On each side of an indoor robot a rocking arm ends beside a swivel castor. This part joins the two. Heights are from the floor and offsets from the castor's stem axis, in mm.
- Castor: M10 stem, 18 long, screwed in from below; its head seats at height 82. It trails 19 and carries up to 350 N in a hard stop.
- Arm: flat aluminium end, 30 high (101 to 131), whose outer face is 10 inboard of the stem. It has two M6 threads at height 116, 8 to each side of the stem along the arm.
- Above, a rubber foot with its face at height 162 must stop the arm once this end has risen about 6.
- It passes through a window in the chassis that reaches 21 to each side and 28 fore and aft.
- 240 a year, indoors.

The castor pushes up beside the arm, not under it, so the joint has to carry an offset load without relying on screws in shear. A slot 5 mm deep across the inner face takes the arm's end, and its lower shoulder bears the 350 N. The two M6 screws clamp the joint and keep the block from tilting.

The block is sawn from 6061-T6 bar, 25 by 30 mm, with the slot and cross holes milled. The slot is 30.05 high for a 30 mm arm, so there is almost no rocking.

The M10 thread is 21 mm deep, which takes the whole stem, 1.8 diameters of it. Its drill point ends at height 108.6, about 4 mm below the cross holes.

The block runs on up to height 156. Its top then meets the rubber foot after 6 mm, and no separate stop is needed.

The model, in OpenSCAD:

```openscad
// Castor block.

$fn = 96;

CLEAR_M6 = 6.6;
CHASSIS_T = 4;
SHELF_Z = 86;
KEEL_Z = SHELF_Z - CHASSIS_T;
CASTOR_X = 161;
CARRIER_X = 133;
CARRIER_W = 36;
// the rocker's rear end
BEAK_Z = 116;
BEAK_H = 30;
BEAK_SCREW = 8;
CASTOR_BLOCK = [25, 30];
CASTOR_BLOCK_TOP = 156;
CASTOR_BLOCK_SEAT = 5;
M10_TAP = [10, 21, 8.5, 24];  // thread diameter and depth, drill diameter and depth
RUN = 0.05;
eps = 0.01;

BLOCK_FACE = CARRIER_X + CARRIER_W / 2 - CASTOR_BLOCK_SEAT - CASTOR_X;

// The room of a tapped blind hole: thread, core and drill point.
module blind(tap, tap_depth, drill, drill_depth) {
    tip = drill / 2 / tan(59);
    rotate_extrude()
        polygon([
            [0, -eps],
            [tap / 2, -eps],
            [tap / 2, tap_depth],
            [drill / 2, tap_depth],
            [drill / 2, drill_depth],
            [0, drill_depth + tip]
        ]);
}

difference() {
    translate([BLOCK_FACE, -CASTOR_BLOCK[1] / 2, KEEL_Z])
        cube([CASTOR_BLOCK[0], CASTOR_BLOCK[1], CASTOR_BLOCK_TOP - KEEL_Z]);

    // seat of the rocker's rear end
    translate([BLOCK_FACE, 0, BEAK_Z])
        cube([2 * CASTOR_BLOCK_SEAT, CASTOR_BLOCK[1] + 2 * eps, BEAK_H + RUN], center = true);

    // screws of the rocker
    for (s = [1, -1])
        translate([BLOCK_FACE - 1, s * BEAK_SCREW, BEAK_Z])
            rotate([0, 90, 0])
                cylinder(d = CLEAR_M6, h = CASTOR_BLOCK[0] + 2);

    // thread of the castor
    translate([0, 0, KEEL_Z])
        blind(M10_TAP[0], M10_TAP[1], M10_TAP[2], M10_TAP[3]);
}
```
